Each side of our pallet truck has a sprung castor that steadies it without taking the drive wheel's grip. Design the piece between castor and springing.

Datum: the castor's swivel axis and the top face of its mounting plate.
- Below: the castor's plate, 100 across by 80 fore and aft, with four 9 mm holes on 80 × 60. M8 × 20 screws come up through its 5 mm.
- Above: two guide bolts, 64 apart fore and aft about the axis. They have 20 mm shoulders that seat on your piece, and M16 threads 22 long.
- On the axis, a 26 mm coil spring presses down with 300 N. After 10 mm of rise a fixed bolt end stops the piece. I'll set its height to your thickness.

At the stop the castor's wheel, which trails 25 mm behind the swivel axis, pushes up with its full rating, 2.5 kN. Indoors, dry. 400 a year.

The guide bolts settle the thickness. Their M16 threads are 22 long, so I take 25 mm plate: the whole thread is used, and 3 mm remain before a bolt could press on the castor's plate and push it off.

S355 plate, laser cut, then drilled and tapped, is enough. Spring and stop both act on the swivel axis, and the wheel pushes only 25 mm off it. That is 63 N m, or about 10 MPa across the two guide bolts' holes, so the plate hardly bends.

The outline is a plain rectangle, 104 × 92 with 8 mm corners. Fore and aft, the 20 mm shoulders reach 42 from the axis, and the edge at 46 gives them a full seat. Across, the M8 threads at 40 keep 8 mm of metal outside them. The M8 screws enter 15 mm deep. The spring sits on the flat top between the two shoulders, so it needs no pocket. The part is symmetrical and fits either side of the truck.

CAD program (FreeCAD, mm):

```python
"""Castor carrier."""

import FreeCAD as App
import Part
from FreeCAD import Vector

CARRIER_T = 25
GUIDE_PITCH = 64
SIDES = (-1, 1)


def grid(w, h, centre=(0, 0)):
    """The corners of a rectangle; two points if w or h is 0."""
    return sorted({(centre[0] + i * w / 2, centre[1] + j * h / 2) for i in SIDES for j in SIDES})


def pad(w, h, z0, z1, r):
    box = Part.makeBox(w, h, z1 - z0, Vector(-w / 2, -h / 2, z0))
    uprights = [e for e in box.Edges if e.BoundBox.ZLength > (z1 - z0) / 2]
    return box.makeFillet(r, uprights)


def holes(points, d, z0=-500, z1=500):
    return [Part.makeCylinder(d / 2, z1 - z0, Vector(x, y, z0)) for x, y in points]


part = pad(104, 92, 0, CARRIER_T, 8)
part = part.cut(holes(grid(80, 60), 8) + holes(grid(0, GUIDE_PITCH), 16))

result = part
Part.show(result)
```
